- Purpose: take the pull of a hose bundle at a robot's gripper, so that none of it reaches the push-in fittings.
- Datum: the foot and one narrow edge of the gripper post. The edge is 24 mm wide and flat up to 25 mm above the foot.
- Threads in that edge: two M4, 7 mm deep, 8 and 18 mm above the foot, 2 mm off the edge's middle.
- Bundle: four 4 mm hoses in a rubber-lined clip, held by one M4 screw 44 mm out from the edge and 9 mm above the foot. The screw lies square to the pull-out direction and parallel to the edge's width.
- Load: allow for a snag of 50 N at the clip.
- It moves with the tool, in coolant splash.
- One per robot, 1,000 a year.

Stock angle already has the shape: a short foot for the post and a long leg for the clip. I take 50 × 20 × 3 mm in 6061-T6 and saw off 20 mm, which fits the flat part of the post's edge.

The snag load bends the leg at its root: 50 N × 41 mm on a section of 20 × 3 mm gives 2,050 / 30 = 68 N/mm². Across the foot's two screw holes only 11 mm of width remain, and the same pull gives up to 50 × 44 / 16.5 = 133 N/mm², still under the yield of about 240.

Two 4.5 mm holes in the foot take M4 screws, 10 mm apart, so the bracket cannot turn. The clip's hole is tapped straight into the leg. Its 3 mm hold four turns of M4, enough for a clip, and no nut has to be reached behind it. All three holes are drilled in one jig. Tumbling takes off the saw's burrs, which could cut a hose.

The part in CadQuery (millimetres):

```python
"""Hose bracket. Takes the pull of the hoses to the post, so that none reaches the push-in elbows.

y = 0 lies on the post's edge, z = 0 is 3 mm above the post's foot, and the edge's middle is at x = 10.
"""

import cadquery as cq

CLEAR = {2.5: 2.9, 3: 3.4, 4: 4.5, 5: 5.5, 6: 6.6, 8: 9}
BRACKET = (20, 50, 20)
BRACKET_T = 3
BRACKET_SCREWS = ((12, 5), (12, 15))
HOSE_CLIP_AT = (44, 6)

foot, leg, wide = BRACKET
bracket = (
    cq.Workplane("XY")
    .polyline([(0, 0), (foot, 0), (foot, BRACKET_T), (BRACKET_T, BRACKET_T), (BRACKET_T, leg), (0, leg)])
    .close()
    .extrude(wide)
    # clearance holes for the M4 bracket screws
    .copyWorkplane(cq.Workplane("XZ"))
    .pushPoints(BRACKET_SCREWS)
    .hole(CLEAR[4])
    # M4 thread for the hose clip, at its nominal diameter
    .copyWorkplane(cq.Workplane("YZ").workplane(offset=BRACKET_T))
    .pushPoints([HOSE_CLIP_AT])
    .hole(4)
)

result = bracket
```
